A robot's levelling rod needs a fixed anchor point on its turret. Please design the upright that holds it.

It stands on a steel foot plate, 86 × 62 × 12 mm. The datum is the middle of the plate's top, x forward. Screw heads sit in 11 mm seats at (±34, ±22) and must stay reachable from above.

The rod's pin is level, along y, at x = −8.7 and 156.7 mm up. It has a 14 mm pilot, 8 mm long, then 18 mm of M10 thread, and enters a face at y = −11.5. The rod itself runs 12.5 mm outside that face.

In a crash the rod loads the pin with 6.6 kN at 23° behind upright, or with 5.1 kN at 44° forward of it, pushing or pulling. Make 400 a year for indoor use.

The post is a short cantilever with one accurate hole, to be welded at its foot. I mill it from sawn S235 bar, which welds without preheating.

It is 44 mm wide at the foot, where bending is greatest, and tapers to a 38 mm round head. Its 26 mm thickness fits between the screw seats, about 2 mm clear of the nearer row. That leaves no room for a weld bead round the corner beside the seat at (−34, 22), which is 2.7 mm away, so the bead stops 5 mm short of that corner on both faces, and runs on round the other three.

The weakest section is the very foot, where the front chamfer leaves 21 mm, and both loads stress it about equally. The forward one's level part, 3.5 kN at 157 mm, gives 82 MPa across the width. Its upright part acts 28 mm beside that section's middle and adds 32 MPa. With the direct load that makes about 120 MPa, half the yield.

The pin's pilot sits in a 14 H7 seat and takes the rod's side force. As the rod runs 12.5 mm outside the face, it also tips the pin with up to 83 N m, against which the thread must clamp it. The M10 thread needs no boss behind the head, as the pin ends 26 mm in, level with the post's back. So the post is nowhere thicker than 26 mm, and I mill it from thinner bar than a boss would take. The edges round the front face have 5 mm chamfers.

The model, in build123d:

```python
"""Rod post. z = 0 is the face that carries the pin, y the height above its foot.
x = 0 is the pin's line, 8.7 mm behind the middle of the foot plate; z points out toward the rod.
The weld bead stops 5 mm short of the foot's corner at x = -22, z = -26, which is beside a screw seat."""

import math
from collections import namedtuple
from build123d import *

SHOULDER_X, SHOULDER_Z = 170, 612
REAR_THROW, REAR_ANGLE = 200, 159  # short side of the lower parallelogram
REAR_ROD_Y = -114
PITCH = {3: 0.5, 4: 0.7, 5: 0.8, 6: 1, 8: 1.25, 10: 1.5, 12: 1.75, 14: 2, 16: 2}
LEAD_IN = 0.5
REAM_STOCK = 0.25  # a reamed hole is drilled this much smaller
SLOT_PLAY = 2  # a dowel that only clocks its piece stands in an H7 slot, this much longer than wide
UP = (0, 0, 1)
DOWN = (0, 0, -1)
FRONT = (1, 0, 0)
TURRET_Z = 409
BLOCK_H = 106
DRUM_Z = SHOULDER_Z - TURRET_Z
EYE_BORE = 14
EYE_BALL_W = 19
WASHER_T = 3
PIN_PILOT = 8
PIN_THREAD = 10
POST_FOOT_T = 12
POST_W = 44
POST_T = 26
POST_HEAD_D = 38
POST_CHAMFER = 5


def polar(radius, angle):
    return radius * math.cos(math.radians(angle)), radius * math.sin(math.radians(angle))


def at_z(z, points=((0, 0),)):
    return [(x, y, z) for x, y in points]


def facing(at, out):
    """A place whose z looks along out."""
    return Plane(origin=at, x_dir=FRONT if abs(Vector(out).X) < 1e-6 else None, z_dir=out).location


REAR_PIN = polar(REAR_THROW, REAR_ANGLE)
PIN_SEAT = EYE_BALL_W / 2 + WASHER_T  # from a rod's plane to the face that carries its pin
Cut = namedtuple("Cut", "kind d depth at out cored open pitch toward", defaults=((0, 0), 0, None, None))


def cut_outline(cut):
    """Half the section of what a cut takes away, z out of the metal."""
    r, deep = cut.d / 2, cut.depth
    if cut.kind == "face":
        return [(0, deep), (r, deep), (r, 0), (0, 0)]
    if cut.kind in ("fit", "ream"):
        return [(0, 0), (r + LEAD_IN, 0), (r, -LEAD_IN), (r, -deep), (0, -deep)]
    if cut.kind == "dowel":
        core = r - REAM_STOCK / 2
        return [(0, 0), (r + LEAD_IN, 0), (r, -LEAD_IN), (r, -deep), (core, -deep), (core, -deep - 1), (0, -deep - 1 - 0.36 * core)]
    if cut.kind == "ramp":
        return [(0, 0), (r + deep * math.tan(math.radians(30)), 0), (r, -deep), (0, -deep)]
    if cut.kind == "sink":
        return [(0, 0), (r, 0), (0, -r)]
    if cut.kind == "tap":
        pitch = cut.pitch or PITCH[cut.d]
        core, floor = r - pitch / 2, deep + 3 * pitch
        return [(0, 0), (r, 0), (r, -deep), (core, -deep), (core, -floor), (0, -floor - 0.36 * core)]
    return [(0, 0), (r, 0), (r, -deep), (0, -deep)]


def turned(outline, blend=0):
    """A solid of revolution about z through points (r, z), whose corners may be blended."""
    with BuildPart() as solid:
        with BuildSketch(Plane.XZ) as section:
            with BuildLine():
                Polyline(*outline, close=True)
            make_face()
            if blend:
                fillet(section.vertices().filter_by(lambda corner: corner.X > 0), blend)
        revolve(axis=Axis.Z)
    return solid.part


def dowel_slot(cut):
    aim = Plane(facing(cut.at[0], cut.out)).to_local_coords(Vector(cut.toward))
    turn, core = math.degrees(math.atan2(aim.Y, aim.X)), (cut.d - REAM_STOCK) / 2
    with BuildPart() as slot:
        with BuildSketch():
            SlotCenterToCenter(SLOT_PLAY, cut.d + 2 * LEAD_IN, rotation=turn)
        extrude(amount=-2 * LEAD_IN, taper=45)
        with BuildSketch():
            SlotCenterToCenter(SLOT_PLAY, cut.d, rotation=turn)
        extrude(amount=-cut.depth)
        add(turned([(0, 0), (core, 0), (core, -cut.depth - 1), (0, -cut.depth - 1 - 0.36 * core)]))
    return slot.part


def cut_solid(cut):
    if cut.kind == "slot":
        return dowel_slot(cut)
    if cut.kind != "pad":
        return turned(cut_outline(cut))
    with BuildPart() as pad:
        with BuildSketch():
            RectangleRounded(cut.d, cut.d, 23)
        extrude(amount=cut.depth)
    return pad.part


def each(spots, piece):
    return [spot * piece for spot in spots]


def machine(cuts):
    """Takes a list of features out of the part that is being built."""
    add([tool for cut in cuts.values() for tool in each(places(cut), cut_solid(cut))], mode=Mode.SUBTRACT)


def places(cut, lift=0):
    """Where the screws of a cut sit, lift above its face."""
    return [facing(at, cut.out) * Pos(0, 0, lift) for at in cut.at]


POST_AT = (SHOULDER_X + REAR_PIN[0], REAR_ROD_Y + PIN_SEAT, BLOCK_H + POST_FOOT_T)
POST_H = DRUM_Z + REAR_PIN[1] - POST_AT[2]
POST_CUTS = {
    "pin seat": Cut("fit", EYE_BORE, PIN_PILOT + 1, at_z(0, [(0, POST_H)]), UP),
    "pin thread": Cut("tap through", PIN_THREAD, POST_T, at_z(0, [(0, POST_H)]), UP),
}


def post_outline():
    taper = math.degrees(math.atan((POST_W - POST_HEAD_D) / 2 / POST_H))
    with BuildSketch() as outline:
        with BuildLine():
            head = CenterArc((0, POST_H), POST_HEAD_D / 2, taper, 180 - 2 * taper)
            Polyline(head @ 1, (-POST_W / 2, 0), (POST_W / 2, 0), head @ 0)
        make_face()
    return outline.sketch


with BuildPart() as post:
    extrude(post_outline(), amount=POST_T, dir=DOWN)
    chamfer(post.edges().group_by(Axis.Z)[-1], POST_CHAMFER)
    machine(POST_CUTS)

result = post.part
```
